- Holds one dosing tip in the tool disc of a sample processor. If the tip strikes something, it must ride up at 3 to 5 N instead of breaking.
- Datum: the disc's top face.
- Disc: polypropylene, 16.5 mm thick, with a plain 7 mm through hole.
- Tip: PTFE shank 5.5 mm across; its collar, 7 mm across, must rest 9 mm above the disc.
- An O-ring, 5.3 × 1 mm, is available to grip the shank.
- Neighbouring tools leave 11 mm across above the disc.
- The sleeve must not come out with the tip when a user pulls the tip.
- Fitted by hand from above, without tools.
- Acids, alkalis and titrants drip on it.
- Two per machine, 1000 a year.

Polypropylene stands the reagents and bends without cracking, so the sleeve can snap into a plain hole. I turn it from rod.

A collar 9 mm across and 9 mm high rests on the disc and sets the tip's height. The shank passes through the disc and ends in barbs 7.6 mm across. Two crossed slits, 7 mm long, part its end into four fingers, which bend in by 0.3 mm each as they pass the 7 mm hole, at about 2 % strain. Once the tip is in, only 0.05 mm is left between it and the fingers. They can't bend in again, so the tip locks its own sleeve until its shank has left them; from there the barbs' square shoulders hold against the O-ring's grip.

The 5.6 mm bore lets the tip slide. Only the O-ring grips it: a groove 7 mm across leaves 0.75 mm for the 1 mm cord, a squeeze of 25 %. Whether that gives 3 to 5 N has to be tested.

The part in CadQuery (millimetres):

```python
"""Tip sleeve. Its collar rests on the disc, and the barbs of its four fingers snap under it; the tip then locks them.
The tip slides in its bore: only the O-ring grips it. The aim is 3 to 5 N, still to be tested."""

import cadquery as cq

DISC_T = 2.5
DISC_PLUG = 14
TIP_SOCKET = 7
TIP_SLEEVE = (9, 9)
SLEEVE_PLAY, SLEEVE_BARB, SLEEVE_NECK, SLEEVE_SLIT = 0.05, (0.3, 1.8), DISC_T + DISC_PLUG + 0.2, (1.5, 7)
SLEEVE_END = -SLEEVE_NECK - SLEEVE_BARB[1]
TIP_BORE = 5.6
TIP_RING_Z = 6
TIP_GROOVE = (7, 1.3)

(collar, height), (groove, width), bore, shank, barb = TIP_SLEEVE, TIP_GROOVE, TIP_BORE / 2, (TIP_SOCKET - SLEEVE_PLAY) / 2, TIP_SOCKET / 2 + SLEEVE_BARB[0]
sleeve = (
    cq.Workplane("XZ")
    .polyline([(bore, SLEEVE_END), (shank - 0.2, SLEEVE_END), (barb, -SLEEVE_NECK - 0.3), (barb, -SLEEVE_NECK), (shank, -SLEEVE_NECK), (shank, 0),
               (collar / 2, 0), (collar / 2, height), (bore, height)])
    .close()
    .revolve(360, (0, 0), (0, 1))
)
sleeve = sleeve.cut(cq.Workplane("XY", origin=(0, 0, TIP_RING_Z - width / 2)).circle(groove / 2).extrude(width))

slit = cq.Workplane("XY", origin=(0, 0, SLEEVE_END)).box(2 * TIP_SOCKET, *SLEEVE_SLIT, centered=(True, True, False))
sleeve = sleeve.cut(slit).cut(slit.rotate((0, 0, 0), (0, 0, 1), 90))

result = sleeve
```
